Each wheelchair has four gearmotors that stand off the chassis side plates on three feet each. Design the piece that holds a foot at its distance.

From the plate's inner face to the foot's face is 34 mm. An M8 screw comes through the plate, 8 mm thick, and into a thread in the foot; it clamps with about 15 kN. In some places the plate has a 9 mm wide slot instead of a hole, because the gearmotor slides to tension a chain. Round its thread the foot has a locating bore, 12 mm in diameter and 3 mm deep.

Chain pull and motor torque together push a foot sideways with up to 2.6 kN. The pieces should stay on the gearmotor while it is lifted into place. Quantity: 1,200 a year.

Twelve hundred round pieces with a shoulder are bar work, so I turn them from 6061-T6: 24 mm outside, 34 mm long, bored 8.5 mm for the screw.

One end carries a 12.04 mm pilot that presses into the foot's bore. It keeps the spacer on the gearmotor during assembly and locates it against side load. The pilot is 2.5 mm long in a 3 mm bore, so the shoulder seats first. The foot's end is only 18 mm across, so at the shoulder the clamped ring is 141 mm², and 15 kN gives 107 MPa.

The slotted plate sets the outside diameter. The end face is 23 mm across inside its chamfer, and beside a 9 mm slot 214 mm² of it bears: 70 MPa, against a yield of about 275.

Sideways, 2.6 kN over half the length is 44 N m, and this moment is greatest at the ends. At the foot the clamped ring has a section modulus of 458 mm³, so bending adds about 97 MPa to the 107: 204 MPa. The two strips that bear beside a slot have 1,079 mm³ against a push across the slot and 500 mm³ against one along it. Bending adds 41 MPa or 88 MPa to the 70: 158 MPa at worst. In that worst case a sliver of the far edge lifts, which hardly changes the peak.

A spacer of 18 mm, as wide as the foot, would fail at the slots. Only 81 mm² of it would bear, at 184 MPa, and its strips would have 372 mm³ against a push across the slot. Even that push would add 119 MPa: 303 MPa, which is over yield, and a push along the slot is worse. The end would yield and the screw would lose clamp.

The part in build123d (millimetres):

```python
"""Motor spacer. Its pilot is pressed into the foot of the gearbox."""

from math import radians, sin, tan
from build123d import *

PRESS = 0.04
MOTOR_SPACER = 34
PILOT_D = 12
PILOT_H = 3


def outline(*corners):
    """A face through corners (x, y) or (x, y, radius)."""
    points, ends, edges = [Vector(*c[:2]) for c in corners], [], []
    for k, corner in enumerate(corners):
        p = points[k]
        if len(corner) < 3:
            ends.append((p, p))
            continue
        back, on = (points[k - 1] - p).normalized(), (points[(k + 1) % len(points)] - p).normalized()
        half = radians(back.get_angle(on)) / 2
        ends.append((p + back * corner[2] / tan(half), p + on * corner[2] / tan(half)))
        crown = p + (back + on).normalized() * corner[2] * (1 / sin(half) - 1)
        edges.append(Edge.make_three_point_arc(ends[-1][0], crown, ends[-1][1]))
    edges += [Edge.make_line(ends[k - 1][1], ends[k][0]) for k in range(len(ends)) if (ends[k - 1][1] - ends[k][0]).length > 1e-6]
    face = Face(Wire(edges))
    return face if face.normal_at().Z > 0 else -face


def half_section(*corners):
    """The section of a turned piece through corners (radius, z)."""
    return Plane.XZ * outline(*corners)


pilot, end = (PILOT_D + PRESS) / 2, MOTOR_SPACER + PILOT_H - 0.5
with BuildPart() as part:
    revolve(half_section((4.25, 0), (11.5, 0), (12, 0.5), (12, MOTOR_SPACER), (pilot, MOTOR_SPACER), (pilot, end - 0.4), (pilot - 0.4, end), (4.25, end)), Axis.Z)

result = part.part
```
